The top beam on each side of a drawer rack is a 100 mm square tube, 4 mm thick, and both its ends need closing. Once welded, nobody can reach inside.

Positions are from the beam's centre. At the front, an open door is set in line by an adjustable M12 bolt, and an M18 x 1 proximity switch watches it. The door's end is an open tube above the centre line and flat steel below it. At the rear, a tie plate is bolted on by an M12 at 25 outward and 34 down, and a 6 mm cable leaves at 10 inward and 30 down.

The door pushes on its bolt with up to 450 N. There are two such beams in each rack, and we build 30 racks a year. I'd like as few different parts as possible.

One plate can serve all four ends if the front uses the rear's hole positions. It can: both holes lie at least 30 mm below centre, where the door has flat steel for the bolt to bear on and the switch to see.

A nut inside the beam is out of reach, so the plate itself carries the threads. I make it 12 mm thick, which gives the M12 one diameter of thread and is far more than 450 N needs. The second hole is M18 x 1. At the front it holds the switch; at the rear the cable passes through it. The holes are 35 mm apart, so the lock nuts of bolt and switch don't touch.

The plate is S235, 100 mm square with 8 mm corners like the tube's, laser-cut, tapped and welded on.

The model, in CadQuery:

```python
"""Head beam cap, drawn about the beam's centre line: x points outward and y down."""

import cadquery as cq

SWITCH_D = 18
UPRIGHT = 100
UPRIGHT_TUBE = (100, 100, 4)
RACK_CAP_T = 12
DOOR_STOP_AT = (25, 34)
DOOR_SWITCH_AT = (-10, 30)


def make_rack_beam_cap():
    return (
        cq.Workplane("XY")
        .box(UPRIGHT, UPRIGHT, RACK_CAP_T)
        .edges("|Z")
        .fillet(2 * UPRIGHT_TUBE[2])
        .faces(">Z")
        .workplane(origin=(0, 0, 0))
        .pushPoints([DOOR_STOP_AT])
        .hole(12)
    )


# the front one holds the door's switch, and the rear one passes its lead
cap = (
    make_rack_beam_cap()
    .faces(">Z")
    .workplane(origin=(0, 0, 0))
    .pushPoints([DOOR_SWITCH_AT])
    .hole(SWITCH_D)
)

result = cap
```
